- Wheel that turns one rotor of a toy quadcopter at 6.8:1; 400,000 a year, four per craft.
- Datum: rotor axis, z = 0 on the upper face of the shaft's Ø4 head.
- Shaft: Ø2.46, with a Ø2.6 knurl from z 0 to 2.8. The shaft's top end enters the wheel first.
- Pinion: 9 teeth, module 0.4, 20°, shift +0.4, tip Ø4.7, full tooth thickness, acetal; 14.0 mm off, z -0.6 to 2.6.
- Above: a Ø5 bronze bush, underside at z 3.35, takes the rotor's lift from the wheel. The rotor needs about 0.25 mm of float here.
- Around: housing of radius 13.1, floor at z -1.5.
- The wheel is fitted from below, past a pinion already in place.
- Loads: 8 mN·m, 0.5 N upward, 4,800 rpm. Backlash wanted: 0.1 mm.
- Every gram counts.

Ratio and centres fix 61 teeth at module 0.4. To pair with the pinion's outward shift, the wheel is shifted inward by 0.4 modules. That gives a 24.88 mm tip, 0.7 mm clear of the housing. The 0.1 mm backlash is taken wholly from the wheel's teeth, because the pinion is full.

It is moulded in acetal, with all teeth in one mould half. The face is 2 mm wide, and its upper edge is chamfered so that the teeth slip past the pinion from below.

Only the rim and hub need full depth. Between them is a 0.9 mm web with five 6.5 mm holes, which save about 0.2 g per wheel and leave 1.5 mm between neighbours.

The hub, 3.1 mm long, has 0.25 mm of float under the bush and rubs on it under lift. Its 2.52 mm bore presses on the 2.6 mm knurl, with a lead-in at the lower end where the shaft enters.

CAD program (CadQuery, mm):

```python
"""Main gear."""

import math
import cadquery as cq

DRAFT = 1
LEAD_IN = 0.3
MODULE = 0.4
GEAR_TEETH = 61
SHIFT = 0.4
GEAR_D = MODULE * (GEAR_TEETH + 2 - 2 * SHIFT)
BACKLASH = 0.1
GEAR_FACE = 2
GEAR_WEB = 0.9
GEAR_RIM_R = 10.5
GEAR_HUB_D = 5.2
GEAR_HUB_L = 3.1
GEAR_HOLES, GEAR_HOLE_D, GEAR_HOLE_R = 5, 6.5, 6.8
KNURL_D = 2.6
KNURL_GRIP = 0.08


def polar(radius, angle):
    return radius * math.cos(math.radians(angle)), radius * math.sin(math.radians(angle))


def post(d, root, end, draft=DRAFT):
    """A round boss, pin or hole, d across at the height root, that narrows by the draft toward the height end."""
    tip = d / 2 - abs(end - root) * math.tan(math.radians(draft))
    bottom, top = (d / 2, tip) if end > root else (tip, d / 2)
    return cq.Workplane(obj=cq.Solid.makeCone(bottom, top, abs(end - root), pnt=cq.Vector(0, 0, min(root, end))))


def toothed(teeth, shift, outside_d, backlash):
    """Involute teeth of 20 degrees, one of them on +x."""
    pitch_r, pressure = MODULE * teeth / 2, math.radians(20)
    base_r, tip_r, root_r = pitch_r * math.cos(pressure), outside_d / 2, pitch_r - MODULE * (1.25 - shift)
    thick = MODULE * (math.pi / 2 + 2 * shift * math.tan(pressure)) - backlash

    def half_angle(r):
        roll = math.acos(base_r / r)
        return math.degrees(thick / (2 * pitch_r) + math.tan(pressure) - pressure - math.tan(roll) + roll)

    radii = (root_r, (root_r + tip_r) / 2, tip_r)
    plan = cq.Workplane("XY")
    for k in range(teeth):
        at = 360 * k / teeth
        rising, falling = ([polar(r, at + side * half_angle(r)) for r in radii] for side in (-1, 1))
        plan = plan.lineTo(*rising[0]) if k else plan.moveTo(*rising[0])
        plan = (
            plan.threePointArc(rising[1], rising[2])
            .lineTo(*falling[2])
            .threePointArc(falling[1], falling[0])
        )
    return plan.close()


gear = (
    toothed(GEAR_TEETH, -SHIFT, GEAR_D, BACKLASH)
    .extrude(GEAR_FACE)
    .intersect(post(GEAR_D - 3 * LEAD_IN, GEAR_FACE, 0, -55))  # the teeth slide into mesh from below
    .cut(post(2 * GEAR_RIM_R, GEAR_FACE, GEAR_WEB, 5))
    .union(post(GEAR_HUB_D, 0, GEAR_HUB_L))
)
gear = (
    gear.polarArray(GEAR_HOLE_R, 180 / GEAR_HOLES, 360, GEAR_HOLES)
    .circle(GEAR_HOLE_D / 2)
    .cutBlind(GEAR_WEB)
    .moveTo(0, 0)
    .circle((KNURL_D - KNURL_GRIP) / 2)
    .cutBlind(GEAR_HUB_L)
    .cut(post(KNURL_D + 0.4, 0, LEAD_IN, 45))
)

result = gear
```
